A tape head drops into notches by four pin ends, two at the front and two at the rear. This post makes the rear pair, and is also the pivot of the arm that wipes down the tape.

Measure from the head's middle plane, each way. The arm's brass hub has a 12.1 mm bore and reaches to 40.8 mm. The frame's side plates lie from 41 to 44 mm, with 10.2 mm holes. A plastic collar, bore 9.9 mm and 5 mm long, grips the post outside each plate. The notched seats lie from 50 to 54 mm, and the machine's wall begins at 57 mm.

The rear notches are 8.4 mm wide and the front ones 10.4 mm. A head turned end for end must not go in.

The arm loads the middle with up to 140 N and swings at every box. Each end carries 100 N at most. 120 a year.

Three diameters follow from three jobs. The middle is 12 mm across and 82 mm long, for the brass hub to turn on. Its shoulders locate the two side plates. From 41 to 49 mm each way it is 10 mm, through the plate and the collar's press fit. The last 7 mm are 8 mm across, for the rear notches.

That last step keeps a reversed head out, since the front's larger pins can't enter an 8.4 mm notch. The tips end at 56 mm: right through the seats, and 1 mm short of the wall.

It is turned from C45, a harder partner for brass than free-cutting steel, and zinc-plated. Bending in the middle is 140 x 85 / 4 / 170 mm³ = 18 N/mm², so the fits set the sizes, not strength. The tips are chamfered by 0.5 mm to slip down past the walls; the chamfers lie outside the seats, so they don't guide the pins into the notches.

The model, in build123d:

```python
"""Rear pivot post."""

from math import acos, sin, tan
from build123d import *

HOOK_D, COLLAR_Y, HOOK_TIP = {1: 10, -1: 8}, 49, 56  # the front pins are thicker than the rear notches, so a head goes in one way only
TAPE_Y = 41


def outline(corners):
    """A sketch through corners (u, v) or (u, v, radius)."""
    points, runs = [Vector(c[0], c[1]) for c in corners], []
    for k, corner in enumerate(corners):
        here = points[k]
        back, on = (points[k - 1] - here).normalized(), (points[(k + 1) % len(points)] - here).normalized()
        if len(corner) > 2 and corner[2]:
            half = acos(back.dot(on)) / 2
            reach = corner[2] / tan(half)
            runs.append((here + back * reach, here + (back + on).normalized() * corner[2] * (1 / sin(half) - 1), here + on * reach))
        else:
            runs.append((here,))
    with BuildSketch() as sketch:
        with BuildLine():
            for run, after in zip(runs, runs[1:] + runs[:1]):
                if len(run) == 3:
                    ThreePointArc(*run)
                if (run[-1] - after[0]).length > 1e-6:
                    Line(run[-1], after[0])
        make_face()
    return sketch.sketch


def mirrored(half):
    """A profile (radius, z), completed by its image under z = 0."""
    return half + [(p[0], -p[1], *p[2:]) for p in half[::-1]]


def spin(profile, mode=Mode.ADD):
    """Revolves corners (radius, z) about z."""
    revolve(outline(profile).moved(Plane.XZ.location), Axis.Z, mode=mode)


end = -1

r, tip = HOOK_D[end] / 2, HOOK_TIP
with BuildPart() as post:
    half = [(0, tip), (r - 0.5, tip), (r, tip - 0.5), *[(r, COLLAR_Y), (5, COLLAR_Y)] * (r < 5), (5, TAPE_Y), (6, TAPE_Y)]
    spin(mirrored(half))

result = post.part
```
